An AGV's control devices, 3.5 kg in all, are wired together on the bench and then lowered in as one unit on this part. Millimetres from vehicle centre, x rearward, y right.

- Rests on rubber mounts with M6 threads: (−68,±110), (212,±110), (−236,168).
- M4 fixings, screwed from above: rail at x −5, y 0/±180; rail at y 163, x −202/−102; computer x 112/182, y −8/136; radio x 234/324, y 116; inertial sensor x 234/278, y −116.
- Circuit board raised on M3 posts: x 108/188, y −134/−79/−24.
- Must lift out past it: battery, x −357 to −87, y ±85; motor drives, x 205 to 361, y ±80.
- Obstacles: post, x −250 to −220, y above 186; spring brackets, x 52 to 148, y beyond ±146; side walls, y ±216.
- 120 a year.

Once installed, nobody can get a nut under this plate, so every thread has to be fixed in it. I use 3 mm 5052 aluminium, laser cut, with 13 clinch nuts for M4 and six clinched M3 standoffs. Their holes are drilled to size. The load is only 3.5 kg on five mounts, and a flat sheet carries it.

The outline follows what must stay open. The front edge at x −82 clears the battery by 5 mm. Across the middle the plate is 416 mm wide for the long rail, then steps in to ±144 mm beside the spring brackets. From x 200 only two ears run on, outside ±88 mm, so the motor drives lift out between them. The right ear reaches x 336 for the radio, the left one x 290 for the inertial sensor.

A wing on the right, from y 120 outward beside the battery, carries the short rail. It is notched round the post and has the fifth mount near its tip, so it doesn't hang free.

The model, in OpenSCAD:

```openscad
/* Electronics plate. z = 0 is its top. */

$fn = 96;

SHEET = 3;
TRAY_XS = [-82, 32, 200];  // steps of the electronics plate, which leaves battery and servo drives open
TRAY_YS = [208, 144, 88];
TRAY_EARS = [290, 336];
WING_XS = [-214, -248];  // its wing for the safety relay, between battery, post and right wall
WING_YS = [182, 120];
WING_MOUNT = [-236, 168];
CORNER_R = 8;
MOUNT_XS = [-68, 212];
MOUNT_Y = 110;
DIN_X = -5;
DIN_SCREW = 180;
SAFETY_AT = [-152, 163];
SAFETY_SCREW = 50;
COMPUTER_AT = [147, 64];
COMPUTER_HOLES = [144, 70];
RADIO_AT = [279, 116];
RADIO_HOLES = 90;
IMU_AT = [256, -116];
IMU_HOLES = 44;
BOARD_AT = [148, -79];
BOARD_HOLES = [110, 80];
CLEAR = 6.6;  // M6, ISO 273
CLINCH = 5.4;  // hole for M4 self-clinching nuts
STANDOFF_HOLE = 4.2;
SIDES = [-1, 1];

MOUNTS = concat([for (x = MOUNT_XS, s = SIDES) [x, s * MOUNT_Y]], [WING_MOUNT]);
DIN_SCREWS = [for (k = [-1:1]) [k * DIN_SCREW, 0]];
SAFETY_SCREWS = [for (s = SIDES) [s * SAFETY_SCREW, 0]];
COMPUTER_SCREWS = [for (i = SIDES, j = SIDES) [i * COMPUTER_HOLES[0] / 2, j * COMPUTER_HOLES[1] / 2]];
RADIO_SCREWS = [for (s = SIDES) [0, s * RADIO_HOLES / 2]];
IMU_SCREWS = [for (s = SIDES) [0, s * IMU_HOLES / 2]];
BOARD_SCREWS = [for (k = [-1:1], s = SIDES) [k * BOARD_HOLES[0] / 2, s * BOARD_HOLES[1] / 2]];

module circles(places, d) {
    for (p = places) translate(p) circle(d = d);
}

module rounded(r) {
    offset(r = r) offset(delta = -r)  // outer corners
        offset(r = -r) offset(delta = r)  // inner corners
            children();
}

module outline() {
    front = TRAY_XS[0];
    shoulder = TRAY_XS[1];
    back = TRAY_XS[2];
    wide = TRAY_YS[0];
    narrow = TRAY_YS[1];
    inner = TRAY_YS[2];
    post = WING_XS[0];
    tip = WING_XS[1];
    outer = WING_YS[0];
    trough = WING_YS[1];

    rounded(CORNER_R) polygon([
        [front, -wide], [shoulder, -wide], [shoulder, -narrow],
        [TRAY_EARS[0], -narrow], [TRAY_EARS[0], -inner], [back, -inner],
        [back, inner], [TRAY_EARS[1], inner], [TRAY_EARS[1], narrow],
        [shoulder, narrow], [shoulder, wide],
        // wing
        [post, wide], [post, outer], [tip, outer], [tip, trough], [front, trough]
    ]);
}

module clinch_nuts() {
    translate([DIN_X, 0]) rotate(-90) circles(DIN_SCREWS, CLINCH);
    translate(SAFETY_AT) circles(SAFETY_SCREWS, CLINCH);
    translate(COMPUTER_AT) rotate(-90) circles(COMPUTER_SCREWS, CLINCH);
    translate(RADIO_AT) rotate(90) circles(RADIO_SCREWS, CLINCH);
    translate(IMU_AT) rotate(-90) circles(IMU_SCREWS, CLINCH);
}

module board_posts() {
    translate(BOARD_AT) rotate(-90) circles(BOARD_SCREWS, STANDOFF_HOLE);
}

module plate() {
    translate([0, 0, -SHEET]) linear_extrude(height = SHEET) difference() {
        outline();
        circles(MOUNTS, CLEAR);
        clinch_nuts();
        board_posts();
    }
}

plate();
```
